The reagent cooler of a benchtop analyzer blows its hot air out through a grille in the front panel. If that air leaks back into the case, it warms the reagents. Close the gap between heat sink and panel.

- The sink's end is 60 × 60 mm and square to the panel. Its air passage is 50.8 mm wide and 44 mm high, centred.
- Gap from sink to panel: 8.7 mm, varying with assembly by about a millimetre.
- The sink is fitted first; the panel then comes straight on from the front.
- Room about the passage's centre: 35 mm downward, 45 mm upward, ample sideways.
- Air up to 45 °C, from a 60 mm fan. No rattling.
- One per machine, 600 a year.

A gap that varies by a millimetre is best closed by something that gives. I use a rectangular ring of foam, 12 mm thick, fixed behind the grille. In the 8.7 mm gap it is pressed by 3.3 mm, about a quarter, and still seals when the gap grows by a millimetre. Nothing has to be screwed or aligned as the panel goes on.

The window is 51 × 44 mm, the size of the air passage, so the foam doesn't narrow the flow. The outside is 72 × 65 mm. That covers the sink's whole end, with 6 mm over at the sides and 2.5 mm above and below for misplacement, and stays within the 35 mm of room underneath.

The band of foam is 10.5 mm wide all round, nearly as wide as it is thick, so it doesn't fold over when pressed. Corners have a 3 mm radius. It is cut from sheet with a knife die.

The model, in build123d:

```python
"""Sink seal. Foam behind the grille; the reagent cooler's sink presses a quarter of the way into it, so that its hot air leaves the case."""

from build123d import *

SINK_SEAL_SIZE = (72, 65)
SINK_SEAL_W = 10.5
SINK_SEAL_T = 12


def polygon(points):
    """A face with these corners that looks up."""
    area = sum(a[0] * b[1] - b[0] * a[1] for a, b in zip(points, [*points[1:], points[0]]))
    return Face(Wire.make_polygon([(*p, 0) for p in (points if area > 0 else points[::-1])]))


def rounded(points, r):
    face = polygon(points)
    return face.fillet_2d(r, face.vertices())


def pane(x0, x1, y0, y1, r=0):
    points = [(x0, y0), (x1, y0), (x1, y1), (x0, y1)]
    return rounded(points, r) if r else polygon(points)


def along_z(face, z0, z1, mode=Mode.ADD):
    extrude(Plane.XY.offset(z0) * face, z1 - z0, dir=(0, 0, 1), mode=mode)


with BuildPart() as seal:
    for inset, mode in ((0, Mode.ADD), (SINK_SEAL_W, Mode.SUBTRACT)):
        x, y = (size / 2 - inset for size in SINK_SEAL_SIZE)
        along_z(pane(-x, x, -y, y, 3), 0, SINK_SEAL_T, mode)

result = seal.part
```
